The tomato slicer's pusher and handle ride on this part, which slides 182 mm along a plastic board. Datum: board top z = 0, centreline y = 0, x rearward; mm. Yearly need: 8,000.

- Board: 96 wide, 11 thick. Side grooves 5 deep, from z = −7 to −2.5. It grows 0.6 across when hot. The deck below is at z = −14.5.
- Handle: on top, with M6 countersunk screws from below at (−25.5, 3) and (−25, −33.5). Its hollow foot must drain at (−26.5, −11) and (−38.5, −30).
- Pusher: on top, with M5 countersunk screws at (−43, −5.5) and (−90, −33).
- Blades: pass over it, undersides at z = 6.35.
- Fruit lies ahead of x = −110, and a shield starts at x = −6.7.
- End stops reach y = ±50 at the rear and ±54.5 at the front.

The hand pushes with 150 N at z = 64.5 and may lean down with 40 N at x = 95. It must not lift or jam. It comes off daily for washing.

One constant section can wrap the board, so this is a 6063-T6 extrusion, sawn to 92 mm. At 0.2 friction it jams only if the force is 92/(2 × 0.2) = 230 mm off line, far more than here.

The top stands 5 mm above the board and passes 1.35 mm under the lowest blade. Lips 4.5 mm long and 3.5 mm thick run in the grooves and stop it lifting, with 0.3 mm of play.

Side play is 0.35 mm a side, more in total than the board's growth. Extruded faces are not true enough for that, so the running slots are milled and the other faces stand back 0.4 mm.

The skirts make it 109 mm wide and give the end stops a face to meet. A 1 mm chamfer at the front leads it back onto the board after washing.

The screws are countersunk from below, clear of the board. Two 8 mm holes drain the handle.

The part in CadQuery (millimetres):

```python
"""Guide plate. Here z counts up from the bench: the board's top, z = 0 in the brief, is at 85.5."""

import cadquery as cq

CLEAR = {4: 4.5, 5: 5.5, 6: 6.6}  # clearance holes
BOARD_W = 96
BOARD_TOP = 85.5
GROOVE_Z = 78.5
GROOVE_W = 4.5
GUIDE_X, GUIDE_W, GUIDE_T, GUIDE_Z = (-105, -13), 109, 5, 75
SIDE_PLAY, LIP_PLAY, LIP_L, LEAD_IN = 0.35, 0.3, 4.5, 1
LAND_Y, RELIEF = 41, 0.4  # only the milled slots touch the board; the extruded faces stand back
GUIDE_TOP, GUIDE_UNDER = BOARD_TOP + GUIDE_T, BOARD_TOP + RELIEF
STACKS = [(-43, -5.5), (-90, -33)]
HANDLE_SCREWS = [(-25.5, 3), (-25, -33.5)]
DRAINS, DRAIN_D = [(-26.5, -11), (-38.5, -30)], 8  # the handle's hollow foot is rinsed through these
SUNK_HEAD = 2.24  # times the thread: ISO 10642
SUNK = [(at, 6, 0.1) for at in HANDLE_SCREWS] + [(at, 5, 0.6) for at in STACKS]  # thread, and how deep the head lies


def both_sides(corners):
    return corners + [(-x, y, r) for x, y, r in corners[::-1]]


def guide_section():
    """Corners (y, z, radius) of the saddle, whose lips run in the grooves."""
    out, inner = GUIDE_W / 2, BOARD_W / 2 + SIDE_PLAY
    low, high = GROOVE_Z + LIP_PLAY + RELIEF, GROOVE_Z + GROOVE_W - LIP_PLAY
    return both_sides([(LAND_Y, GUIDE_UNDER, 0), (LAND_Y + 2 * RELIEF, BOARD_TOP, 0), (inner, BOARD_TOP, 0), (inner, high, 0),
                       (inner - LIP_L, high, 1), (inner - LIP_L, low, 1), (inner + RELIEF, low, 0.4),
                       (inner + RELIEF, GUIDE_Z, 1.5), (out, GUIDE_Z, 1.5), (out, GUIDE_TOP, 3)])


def guide_mouth(wider):
    """Corners of the opening that takes the board, made wider all round."""
    inner, low, high = BOARD_W / 2 + SIDE_PLAY + wider, GROOVE_Z + LIP_PLAY + wider, GROOVE_Z + GROOVE_W - LIP_PLAY - wider
    side = [(inner, GUIDE_Z - 3), (inner, low), (inner - LIP_L, low), (inner - LIP_L, high), (inner, high), (inner, BOARD_TOP + wider)]
    return both_sides([(y, z, 0) for y, z in side])


section = guide_section()
guide = (
    cq.Workplane("YZ", origin=(GUIDE_X[0], 0, 0))
    .polyline([c[:2] for c in section])
    .close()
    .extrude(GUIDE_X[1] - GUIDE_X[0])
)
for y, z, radius in section:
    if radius:
        guide = guide.edges(cq.selectors.NearestToPointSelector((sum(GUIDE_X) / 2, y, z))).fillet(radius)

# a chamfer leads the front end onto the board
mouth = (
    cq.Workplane("YZ", origin=(GUIDE_X[0], 0, 0))
    .polyline([c[:2] for c in guide_mouth(LEAD_IN)])
    .close()
    .workplane(offset=LEAD_IN)
    .polyline([c[:2] for c in guide_mouth(0)])
    .close()
    .loft(ruled=True)
)
guide = guide.cut(mouth)

for (x, y), size, sunk in SUNK:
    under = cq.Plane(origin=(x, y, GUIDE_UNDER), xDir=(1, 0, 0), normal=(0, 0, -1))
    guide = guide.copyWorkplane(cq.Workplane(under)).cskHole(CLEAR[size], SUNK_HEAD * size + 2 * sunk, 90)

guide = (
    guide.copyWorkplane(cq.Workplane("XY", origin=(0, 0, GUIDE_TOP)))
    .pushPoints(DRAINS)
    .hole(DRAIN_D)
)

result = guide
```
